- The part keeps a 4 kg battery from sliding out of its tray in a mobile robot. It comes off at each battery change.
- Datum: middle of the battery's end face, at the chassis plate's top.
- Battery: stiff, flat end face, 200 wide, upright edges rounded to 6 mm. A foam pad behind it must stay squeezed. Its plug begins 50 above the datum.
- Tray: two ears flush with the end face, with M5 nuts 228 apart, 20 above the datum.
- Access: through a doorway 250 wide.
- Load: 200 N outward, a 5 g bump on the battery.
- Dry space, but handled often.
- Yearly need: 200.

A flat bar across the end face is enough, because ears and battery lie in one plane. It is laser cut from 3 mm S235 and zinc plated, as paint would chip with handling.

At 246 mm it reaches 9 mm past each screw and still passes the 250 mm doorway. At 20 mm wide its top edge lies 30 mm above the plate, clear of the plug.

The battery's face is stiff, so a bowing bar is loaded near the face's edges, 94 mm from the middle and 20 mm from each screw. Half of 200 N gives 2 N m there, or 67 MPa on the 20 x 3 section. The 5.5 mm holes suit M5, and 4 mm corners spare the fingers.

CAD program (build123d, mm):

```python
"""Battery clamp, built lying: the side toward the battery is on z = 0, Y points up the end face, and the origin goes 20 mm above the datum."""

from build123d import *

KEEPER_L = 246
KEEPER_W = 20
KEEPER_T = 3
KEEPER_SCREWS = 228
CLEAR = {3: 3.4, 4: 4.5, 5: 5.5, 6: 6.6, 8: 9}  # ISO 273


def grid(across, along, at=(0, 0)):
    """The corners of a hole pattern; two holes if one of its sizes is 0."""
    return [(at[0] + x, at[1] + y) for x in sorted({-across / 2, across / 2}) for y in sorted({-along / 2, along / 2})]


def circles(d, points):
    """Round holes of one size."""
    with BuildSketch() as holes:
        with Locations(*points):
            Circle(d / 2)
    return holes.sketch


with BuildPart() as clamp:
    with BuildSketch():
        RectangleRounded(KEEPER_L, KEEPER_W, 4)
        add(circles(CLEAR[5], grid(KEEPER_SCREWS, 0)), mode=Mode.SUBTRACT)
    extrude(amount=KEEPER_T)

result = clamp.part
```
